- Holds a turning bleed ring on a vacuum valve, and locks the valve's body on its stem.
- Datum: end face of the body's spigot, a flat ring from 11.5 to 16.4 mm diameter, on which this part must stop.
- Stem: 7/16-20 UNF thread up to 13.5 mm beyond the datum; after that a hose is pushed on a 9.5 mm nipple.
- An O-ring 17 x 2.5 lies round the spigot's end and needs a flat, smooth face level with the datum, out to at least 22 mm. It pushes back with about 60 N.
- Bleed ring: 28 mm outside, its end 0.3 mm short of the datum, and must turn freely.
- The thread must not leak at 68 kPa of vacuum; PTFE tape is allowed.
- 1,000 a year, in solvent vapour.

One flat face can serve both neighbours: its inner part lands on the spigot, its outer part presses the O-ring. Because the nut stops on solid plastic, the O-ring's squeeze is set by the parts' lengths and not by how hard someone tightens.

The nut is turned from PP rod and tapped right through from the face side, which keeps thread and face square to each other. The 7/16-20 UNF thread uses the stem's full 13.5 mm, about ten turns, far more than 60 N needs; the length also gives the sealing tape a long path.

The outside is 28 mm, flush with the bleed ring, and the flat face covers the O-ring with 2.7 mm to spare. Over the last 3.5 mm it tapers to 15 mm towards the hose. The 0.3 mm gap to the ring stays open, so only the O-ring touches both.

The model, in CadQuery:

```python
"""Valve nut. It lands on the spigot's end, so that it locks the body and sets the O-ring's squeeze."""

import cadquery as cq

BREAK = 0.5  # off the diameter at the flat face's edge: a chamfer of 0.25 mm
VALVE_D = 28
NUT_L = 13.5
NUT_CONE = 3.5
NUT_TIP_D = 15
NUT_D = 11.11


def turned(*outline):
    """The round body of an outline of (diameter, z)."""
    return (
        cq.Workplane("XZ")
        .polyline([(d / 2, z) for d, z in outline])
        .close()
        .revolve(360, (0, 0, 0), (0, 1, 0))
    )


result = turned((NUT_D, 0), (VALVE_D - BREAK, 0), (VALVE_D, BREAK / 2), (VALVE_D, NUT_L - NUT_CONE), (NUT_TIP_D, NUT_L), (NUT_D, NUT_L))
```
